Two distance sensors behind a robot's 2 mm front wall watch the floor for open trenches. Design the piece that holds and aims such a pair. Take as datum the point on the wall's inner face midway between two 23 mm windows, which lie 20 mm to its left and right. Each beam must pass through its window's centre, pointing 34 degrees below horizontal and 9 degrees outward in plan. The wall also has 3.4 mm holes 20 mm above and below the datum. The sensors have M18 barrels 40 mm long, with a head 21 mm across and 4 mm thick and a 24 mm nut; each weighs about 40 g. No part of a sensor may touch the wall. Yearly need: 240.

Two tubes point in different compound directions, which would need slides in a mould and several set-ups on a mill. Printed in PA12 powder, the angles cost nothing, and 240 a year justifies no tool.

A plate 76 × 50 × 3 mm lies against the wall and fixes the aim. Each tube is 29 mm outside and 23 mm inside, in line with its beam, and ends in a 3 mm floor with an 18.4 mm hole for the barrel. That floor lies 14 mm back from the wall along the beam, which keeps the tilted head about 2 mm behind the wall.

At their floors the tubes' axes are still 36 mm apart, so the nuts clear each other. Two 8 mm bosses, 13 mm long with 2.3 mm pilots, take tapping screws through the wall.

CAD program (FreeCAD, mm):

```python
"""Sensor holder. It aims a pair of floor sensors through their windows; y = 0 lies on the inside of the front shell."""

import FreeCAD as App
import Part
from FreeCAD import Vector

RIGHT = Vector(1, 0, 0)
FRONT = Vector(0, 1, 0)
REAR = Vector(0, -1, 0)
SIDES = (1, -1)
TAPPING_PILOT = 2.3
FLOOR_APART = 40
FLOOR_DIP = 35
FLOOR_SPLAY = 13
FLOOR_WINDOW = 23
FLOOR_BEAMS = {s: (App.Rotation(FRONT, -s * FLOOR_SPLAY) * App.Rotation(RIGHT, -FLOOR_DIP)).multVec(FRONT) for s in SIDES}
FLOOR_SENSOR, FLOOR_SEAT = (18, 40), 14  # barrel; its seat lies that far back along the beam
HOLDER, HOLDER_TUBE_D, HOLDER_BOSS, HOLDER_SCREW_Z = (76, 3, 50), 29, (8, 13), 20


def rounds(points, way, d, length):
    """Cylinders that start at the points and run along way."""
    return [Part.makeCylinder(d / 2, length, p, way) for p in points]


FLOOR_SEATS = {s: Vector(s * FLOOR_APART / 2, 0, 0) - beam * FLOOR_SEAT for s, beam in FLOOR_BEAMS.items()}

w, t, height = HOLDER
bosses = [Vector(0, 0, s * HOLDER_SCREW_Z) for s in SIDES]

# Only the part of the tubes behind y = 0 stays
front = Part.makeBox(w, height, height, Vector(-w / 2, 0, -height / 2))
tubes = []
for s, beam in FLOOR_BEAMS.items():
    for tube in rounds([FLOOR_SEATS[s] - beam * t], beam, HOLDER_TUBE_D, 2 * FLOOR_SEAT + t):
        tubes.append(tube.cut(front))

plate = Part.makeBox(w, t, height, Vector(-w / 2, -t, -height / 2))
plate = plate.makeFillet(8, [e for e in plate.Edges if abs(e.Length - t) < 1e-6])

holder = plate.multiFuse(tubes + rounds(bosses, REAR, *HOLDER_BOSS)).removeSplitter()

cuts = rounds(bosses, REAR, TAPPING_PILOT, HOLDER_BOSS[1])
for s, beam in FLOOR_BEAMS.items():
    cuts += rounds([FLOOR_SEATS[s]], beam, FLOOR_WINDOW, 2 * FLOOR_SEAT)
    cuts += rounds([FLOOR_SEATS[s]], beam * -1, FLOOR_SENSOR[0] + 0.4, t)
for tool in cuts:
    holder = holder.cut(tool)

result = holder.removeSplitter()
Part.show(result)
```
